This wheel tilts a robot hand sideways. A servo with a 16-tooth pinion drives it by an HTD 3M belt, 9 mm wide, and the wheel must slow it 3:1.

Measure from the outer face of the wrist's ball bearing. The wheel sits on a 6 mm stainless shaft that ends 15.6 mm from that face, with an M3 thread for a screw and 7 mm washer. A 2.5 mm hole for a pin crosses the shaft 5.6 mm from that face; when the hand is upright, it rises 12.7° from level toward the thumb's side, which is on the left as you look at the wheel's outer face. Only the bearing's inner ring, 8.2 mm across, may be touched. The belt's middle runs at 9.3 mm.

A comb for cable sheaths is screwed to the wheel's outer face by two M3 thread-forming screws, 10 mm either side of the axis, on a level line when the hand is upright. They reach 6.5 mm deep.

With the servo stalled the wheel passes 3.1 N m to the shaft. It tilts 50° in all, indoors. Weight counts. We build ten hands a year.

A 3:1 ratio from 16 teeth gives 48, so the wheel is 45 mm over its teeth, with 1.2 mm flanges that keep the belt on. A bought wheel would still need its hub and screw holes made to suit, so I print it in PA12 and ream the bore to 6.02 mm.

A nose 8.2 mm across and 0.3 mm high touches the inner ring only.

The torque goes through a 2.5 × 24 mm spring pin across shaft and hub. At 3.1 N m each half presses on the nylon with about 210 N, over 9 × 2.5 mm: 9 MPa. The pin's hole runs out through a groove between two teeth, so it can be driven in from outside.

Between hub and rim the wheel is hollow from the bearing side, from 13.5 to 19.5 mm radius. That saves about 6 g and leaves a 2.4 mm face. The solid core inside it takes the comb's two screws, in 2.5 mm holes 7.5 mm deep.

The part in CadQuery (millimetres):

```python
"""Tilt pulley."""

import math
import cadquery as cq

PILOT = {2: 1.7, 3: 2.5}  # for thread-forming screws
RUN = 0.3
BEARING = (6, 8.2, 13, 5)  # 686
SHAFT_HOLE = BEARING[0] + 0.02  # reamed
SHAFT_PIN = (2.5, 14)
PULLEY_PIN = (2.5, 24)
PULLEY_PIN_IN = 10
PLATE_Y = 14
BOSS_T = 6.5
BELT_PITCH = 3
BELT_LAND = 0.38
GROOVE_W, GROOVE_DEPTH, TOOTH_R, PULLEY_FACE, FLANGE_T, FLANGE_RISE, HUB_D = 2.1, 1.3, 0.1, 10.2, 1.2, 1.3, 18
TILT = (16, 48, 92)  # three numbers of teeth: pinion, wheel and belt
BELT_PLANE = 18.3
TILT_EARS, WHEEL_HOLLOW = PLATE_Y - 2.5, (13.5, 19.5)  # the last: from and to these radii
GUIDE_FOOT = (32, 12, 3.5)
SERVO_LENGTH, SERVO_AXIS = 40.4, 10.1


def belt_radii(stage):
    pinion, wheel, _ = stage
    return [teeth * BELT_PITCH / math.tau for teeth in (wheel, pinion)]


def belt_span(stage):
    """The distance at which a stage's belt fits its two pulleys."""
    (big, small), length = belt_radii(stage), stage[2] * BELT_PITCH
    span = length / 3
    for _ in range(20):
        a = math.asin((big - small) / span)
        span = (length - big * (math.pi + 2 * a) - small * (math.pi - 2 * a)) / (2 * math.cos(a))
    return span


TILT_SPAN = belt_span(TILT)
TILT_SIDE = SERVO_LENGTH / 2 - SERVO_AXIS  # the tilt servo's case is centred, so its output isn't
TILT_HUB = BELT_PLANE + TILT_EARS - PLATE_Y - BOSS_T - PULLEY_FACE / 2 - FLANGE_T
GUIDE_ANGLE = -math.degrees(math.acos(TILT_SIDE / TILT_SPAN))  # of the guide's screws, as the servo lies toward x


def shaft_length(half, hub):
    return 2 * half + hub + PULLEY_FACE + 2 * FLANGE_T


def belt_line(stage):
    """The radii of a belt's line on the wheel at the origin and on the pinion along x, its runs' slope and their length."""
    (big, small), span = belt_radii(stage), belt_span(stage)
    slope = math.asin((big - small) / span)
    return big, small, slope, span * math.cos(slope)


def belt_phases(stage):
    """The angles at which the belt's teeth meet the grooves of the two pulleys."""
    big, small, slope, run = belt_line(stage)
    return math.degrees(math.pi / 2 - slope + BELT_PITCH / 2 / big), math.degrees(math.pi / 2 - slope + (run - BELT_PITCH / 2) / small)


def toothed_rim(teeth, low):
    """A pulley's teeth between their flanges, from z = low, with a groove on x."""
    outside = teeth * BELT_PITCH / math.tau - BELT_LAND
    rim = (
        cq.Workplane("XY", origin=(0, 0, low + FLANGE_T))
        .circle(outside)
        .extrude(PULLEY_FACE)
        .polarArray(outside - GROOVE_DEPTH / 2 + GROOVE_W / 2, 0, 360, teeth)
        .slot2D(GROOVE_DEPTH + GROOVE_W, GROOVE_W)
        .cutBlind(PULLEY_FACE)
        .edges("|Z")
        .filter(lambda e: math.hypot(e.Center().x, e.Center().y) > outside - 0.01)
        .fillet(TOOTH_R)
    )
    for z in (low, low + FLANGE_T + PULLEY_FACE):
        rim = rim.union(cq.Workplane("XY", origin=(0, 0, z)).circle(outside + FLANGE_RISE).extrude(FLANGE_T))
    return rim


def make_belt_pulley(stage, hub):
    """Its nose bears on the bearing's inner ring at z = 0, and its servo lies toward x."""
    length = shaft_length(0, hub)
    nose = cq.Workplane("XY").circle(BEARING[1] / 2).extrude(RUN)
    body = cq.Workplane("XY", origin=(0, 0, RUN)).circle(HUB_D / 2).extrude(hub - RUN)
    shaft = cq.Workplane("XY").circle(SHAFT_HOLE / 2).extrude(length)
    # the pin points along a groove of the pulley, between two teeth
    pin = (
        cq.Workplane("YZ", origin=(0, 0, length - PULLEY_PIN_IN))
        .circle(SHAFT_PIN[0] / 2)
        .extrude(PULLEY_PIN[1], both=True)
    )
    return (
        toothed_rim(stage[1], hub)
        .union(body)
        .union(nose)
        .cut(shaft)
        .cut(pin)
        .rotate((0, 0, 0), (0, 0, 1), belt_phases(stage)[0])
    )


# it is hollow behind its face
hollow = (
    cq.Workplane("XY")
    .circle(WHEEL_HOLLOW[1])
    .circle(WHEEL_HOLLOW[0])
    .extrude(TILT_HUB + PULLEY_FACE)
)
guide_holes = (
    cq.Workplane("XY", origin=(0, 0, shaft_length(0, TILT_HUB)))
    .polarArray(GUIDE_FOOT[0] / 2 - GUIDE_FOOT[1] / 2, GUIDE_ANGLE, 360, 2)
    .circle(PILOT[3] / 2)
    .extrude(-7.5)
)

result = make_belt_pulley(TILT, TILT_HUB).cut(hollow).cut(guide_holes)
```
